Where a 2000 A breaker plugs on to its busbars, eight copper fingers lie side by side on each face of a flat terminal. This part keeps one row in place and ties the terminal to the insulating wall behind it. From the wall's front face and the middle of the terminal, 100 mm wide, the fingers are 8 mm thick at 11.5 mm pitch, 9 mm high, and end 9 mm ahead of the wall. They must be free to tilt a little.

A leaf spring presses them from above and needs a flat seat 10 mm above the terminal. The terminal has M4 threads 23 mm either side of the middle, 5 mm ahead of the wall. An M4 screw comes through the wall on the centre line, 5 mm above the terminal, and reaches 6 mm beyond the wall's front face. Plugging in pushes or pulls each of these parts with 75 N. The yearly need is 48,000.

With 2000 A passing beside it, the part must not be magnetic, or it would heat. Bronze meets that. At 48,000 a year a pressed and sintered piece comes out with all its slots made, where milling would cut eight slots in each.

It is a block 96 x 13 x 10 mm. The 10 mm height sets the spring's seat. Eight slots 8.3 mm wide leave each finger 0.15 mm a side to tilt. They are 4.5 mm deep: 4 mm of finger tail sits in each, with 0.5 mm behind it. Teeth 3.2 mm wide remain between them.

Slots and the two 4.5 mm screw holes all run in the pressing direction. The holes stand in line with teeth, where the metal is deepest. The rear face lies flat on the wall and takes the push of plugging in; the pull goes to an M4 thread, tapped into that face after sintering.

The part in build123d (millimetres):

```python
"""Jaw comb. The wall's front face is at y = 356, the terminal's middle at x = 0 and its face at z = 0."""

import math
from build123d import *

SIDES = (-1, 1)
CUT = Mode.SUBTRACT
HUB = (0, 0)
REAR_BACK = 356
JAW_FINGERS = 8
JAW_PITCH = 11.5
JAW_T = 8
JAW_H = 10
JAW_X = [(k - (JAW_FINGERS - 1) / 2) * JAW_PITCH for k in range(JAW_FINGERS)]
COMB_Y, COMB_SCREWS = 343, [(s * 23, 351) for s in SIDES]
BAR_W = 96


def outline(*corners, r=0, mode=Mode.ADD):
    """A polygon; a corner's third number, or else r, is its radius."""
    runs, clockwise = [], sum(a[0] * b[1] - a[1] * b[0] for a, b in zip(corners, corners[1:] + corners[:1])) < 0
    corners = corners[::-1] if clockwise else corners
    for before, corner, after in zip(corners[-1:] + corners[:-1], corners, corners[1:] + corners[:1]):
        at, radius = Vector(corner[:2]), corner[2] if len(corner) > 2 else r
        back, on = ((Vector(p[:2]) - at).normalized() for p in (before, after))
        half = math.acos(max(-1, back.dot(on))) / 2
        crown = at + (back + on).normalized() * (radius / math.sin(half) - radius) if radius else at
        runs.append((at + back * (radius / math.tan(half)), crown, at + on * (radius / math.tan(half))))
    edges = []
    for run, following in zip(runs, runs[1:] + runs[:1]):
        if (run[0] - run[2]).length > 1e-6:
            edges.append(Edge.make_three_point_arc(*run))
        if (run[2] - following[0]).length > 1e-6:
            edges.append(Edge.make_line(run[2], following[0]))
    face = Face(Wire(edges))
    add(face if face.normal_at().Z > 0 else -face, mode=mode)


def rect(u0, u1, v0, v1, r=0, mode=Mode.ADD):
    outline((u0, v0), (u1, v0), (u1, v1), (u0, v1), r=r, mode=mode)


def discs(d, *centres, mode=Mode.ADD):
    with Locations(*centres):
        Circle(d / 2, mode=mode)


def prism(axis, start, end, section, taper=0, mode=Mode.ADD):
    plane = {"x": Plane.YZ.offset(start), "y": Plane.XZ.offset(-start), "z": Plane.XY.offset(start)}[axis]
    with BuildPart(mode=Mode.PRIVATE) as tool:
        extrude(section.sketch, abs(end - start), dir=(0, 0, 1), taper=taper)
    solid = tool.part if (end > start) != (axis == "y") else tool.part.mirror(Plane.XY)
    add(solid.moved(plane.location), mode=mode)


def pad(axis, start, end, *rects, taper=0, mode=Mode.ADD):
    with BuildSketch() as section:
        for sizes in rects:
            rect(*sizes)
    prism(axis, start, end, section, taper, mode)


def pocket(axis, start, end, *rects, taper=0):
    pad(axis, start, end, *rects, taper=taper, mode=CUT)


def boss(axis, start, end, d, *centres, taper=0, mode=Mode.ADD):
    with BuildSketch() as section:
        discs(d, *(centres or [HUB]))
    prism(axis, start, end, section, taper, mode)


def drill(axis, start, end, d, *centres, taper=0):
    boss(axis, start, end, d, *centres, taper=taper, mode=CUT)


def about(centre, half_u, half_v, r=0):
    return (centre[0] - half_u, centre[0] + half_u, centre[1] - half_v, centre[1] + half_v, r)


with BuildPart() as part:
    pad("z", 0, JAW_H, (-BAR_W / 2, BAR_W / 2, COMB_Y, REAR_BACK, 0.8))
    pocket("z", 0, JAW_H, *[about((x, COMB_Y), JAW_T / 2 + 0.15, 4.5, 0.5) for x in JAW_X])
    drill("z", 0, JAW_H, 4.5, *COMB_SCREWS)
    drill("y", REAR_BACK, REAR_BACK - 7.5, 4, (0, JAW_H / 2))

result = part.part
```
